The gears at the tip of a baking robot's arm need a housing from below, against flour and the heat of the hearth. Datum: the crossing of the arm's axis and the gear shaft.

- A gear block, underside 32 below, reaches from 42 ahead to 96 behind and from 38 outward to 59 inward. It has two M5 threads, 66 behind, 25 outward and 23 inward.
- The arm behind it is 40 wide, underside 15 below, with an M5 thread 412.5 behind and 10 outward.
- A flat lid closes the top, 15 above. It spans 45 outward to 39 inward, and 70 ahead to 425 behind.
- A crank swings past, 69 inward.
- Not in touch with dough. Low weight matters.
- 60 a year.

The lid gives the outline and the block the depth, so the tray is an open channel, 84 wide, 495 long and 49 high, with a closed nose. It is laser-cut from 2 mm DC01 and folded. It never touches dough, so painted mild steel will do.

The floor lies against the block's underside, where two screws hold it. The arm's underside is 17 mm higher than the block's. At the rear the floor therefore ramps up at 30 degrees and ends in a 25 mm tab under the arm, with the third screw. That also closes the step under the arm without a separate piece. Beside the arm the tray's rear stays open, 23 mm wide outward and 17 mm inward, both 30 mm high, and a 3 mm slit runs up each side of the ramp. The gears stay covered from below, but flour can drift in from behind.

The block reaches 59 mm inward but the tray only 39, to keep away from the crank. So the inner wall starts only 106 mm behind the datum, and the block stands in its place ahead of that. Between block and nose some 26 mm of that side stay open. The nose's inner lower corner is cut away.

So flour can get in at this side as well as from behind, and the tray as drawn misses the need to keep it out. Two pieces of silicone sponge, which stands the heat, must be glued in: one just ahead of the ramp, filling the channel below and beside the arm, so that the slits lie behind it, and one filling the space between nose and block.

The model, in build123d:

```python
"""Holder tray."""

from functools import cache
from math import cos, radians, sin
from build123d import *

SKIN, PLATE = 1.5, 8
CLEAR = {3: 3.4, 4: 4.5, 5: 5.5, 6: 6.6, 8: 9, 10: 11, 12: 13.5, 16: 17.5}
ARM_X, ARM_H, ARM, SPINDLE_V = -315, 137, (40, 30), -900
ARM_TOP = ARM_H + ARM[1] / 2
BLOCK_V = (-42, 96)
BLOCK_H = (105, 165)
ARM_NOSE = SPINDLE_V + BLOCK_V[1] + PLATE
TRAY_SCREWS, ARM_NUT_X = [(x, SPINDLE_V + 66) for x in (-340, -292)], ARM_X - 10  # rivet nuts in the arm stand beside its shaft
HOLDER_X, HOLDER_V, HOLDER_H, HOLDER_T = (-360, -276), (-970, -475), BLOCK_H[0] - 2, 2
TRAY_TAB = 25
HOLDER_BEVEL = (20, 35)
HOLDER_GAP = (SPINDLE_V + BLOCK_V[0] - 2, ARM_NOSE + 2)  # where the spindle block and its crank stand a little out of the inner side
TRAY_TAIL_SCREW = (ARM_NUT_X, HOLDER_V[1] - TRAY_TAB / 2)
BASE = (Align.CENTER, Align.CENTER, Align.MIN)
ADD, CUT = Mode.ADD, Mode.SUBTRACT
Z = Vector(0, 0, 1)


def outline(points):
    """A polygon; a corner with a third number is rounded by it."""
    with BuildSketch() as sketch:
        Polygon(*[p[:2] for p in points], align=None)
        for p in points:
            if len(p) > 2:
                fillet(sketch.vertices().sort_by_distance((p[0], p[1], 0))[0], p[2])
    return sketch.sketch


def oblong(u0, u1, w0, w1, r=0):
    return [(u, w, r) if r else (u, w) for u, w in ((u0, w0), (u1, w0), (u1, w1), (u0, w1))]


def prism(plane, points, depth, mode=ADD):
    extrude(plane * outline(points), amount=depth, dir=plane.z_dir, mode=mode)


def rods(points, way, d, length, mode=ADD):
    with Locations(*[Plane(p, z_dir=way).location for p in points]):
        Cylinder(d / 2, length, align=BASE, mode=mode)


def holes(points, way, d, depth):
    rods(points, way, d, depth, CUT)


def flange(plane, a, b, angle, length, t=SKIN, r=None, shape=None):
    """Bends a flange on the edge a-b of a sheet that lies on the plane, left of that edge. A positive angle folds
    toward the plane's normal. Gives the flange's plane: x from b toward a, y away from the bend."""
    r = r or t
    a, b = plane.from_local_coords((*a, 0)), plane.from_local_coords((*b, 0))
    along = (b - a).normalized()
    out = along.cross(plane.z_dir)
    pivot = Axis(a + plane.z_dir * (t + r if angle > 0 else -r), along * (-1 if angle > 0 else 1))
    width = (b - a).length
    revolve(Plane(a, x_dir=along, z_dir=out) * outline(oblong(0, width, 0, -t if out.cross(along).dot(plane.z_dir) < 0 else t)), pivot, abs(angle))
    swung = lambda way: way.rotate(Axis((0, 0, 0), pivot.direction), abs(angle))
    leg = Plane(pivot.position + swung(b - pivot.position), x_dir=-along, z_dir=swung(plane.z_dir))
    if length or shape:
        prism(leg, shape or oblong(0, width, 0, length), t)
    return leg


def flat(points, z=0):
    return [(*p, z) for p in points]


@cache
def make_holder_tray():
    """A channel with a closed nose; its floor ramps up to the arm at the rear.
    The brief's datum lies at (-315, -900, 34): -x is outward, +y is behind, and z = 0 is the floor's underside."""
    t, (x0, x1), (v0, v1) = HOLDER_T, HOLDER_X, HOLDER_V
    a, b, front, depth = x0 + 2 * t, x1 - 2 * t, v0 + 2 * t, ARM_TOP - HOLDER_H - 2 * t
    rise, ramp = ARM_H - ARM[1] / 2 - t - HOLDER_H, 30
    run = (rise - 3 * t * (1 - cos(radians(ramp)))) / sin(radians(ramp))
    back = v1 - TRAY_TAB - run * cos(radians(ramp)) - 3 * t * sin(radians(ramp))
    tail, (gap0, gap1), (wide, high) = v1 - back + 1, HOLDER_GAP, HOLDER_BEVEL
    wall = lambda long: [(0, 0), (long, 0), (long + tail, rise, 4), (long + tail, depth), (0, depth)]
    inner, nose = back - 1 - gap1, b - wide - a - 2
    with BuildPart() as tray:
        prism(Plane.XY, [(a, front), (b - wide, front), (x1, gap0), (x1, gap1 - 2), (b, gap1 - 2), (b, back), (a, back)], t)
        flange(Plane.XY, (a, back - 1), (a, front + 1), 90, 0, t, shape=wall(back - front - 2))
        flange(Plane.XY, (b, gap1), (b, back - 1), 90, 0, t, shape=[(inner - p[0], *p[1:]) for p in wall(inner)])
        flange(Plane.XY, (a + 1, front), (b - wide - 1, front), 90, 0, t, shape=[(0, 0), (nose, 0), (nose, depth), (5 - wide, depth), (-wide, high)])
        slope = flange(Plane.XY, (b - 1, back), (a + 1, back), ramp, run, t)
        flange(slope, (b - a - 2, run), (0, run), -ramp, TRAY_TAB, t)
        holes([*flat(TRAY_SCREWS), (*TRAY_TAIL_SCREW, rise)], Z, CLEAR[5], t)
    return tray.part


result = make_holder_tray()
```
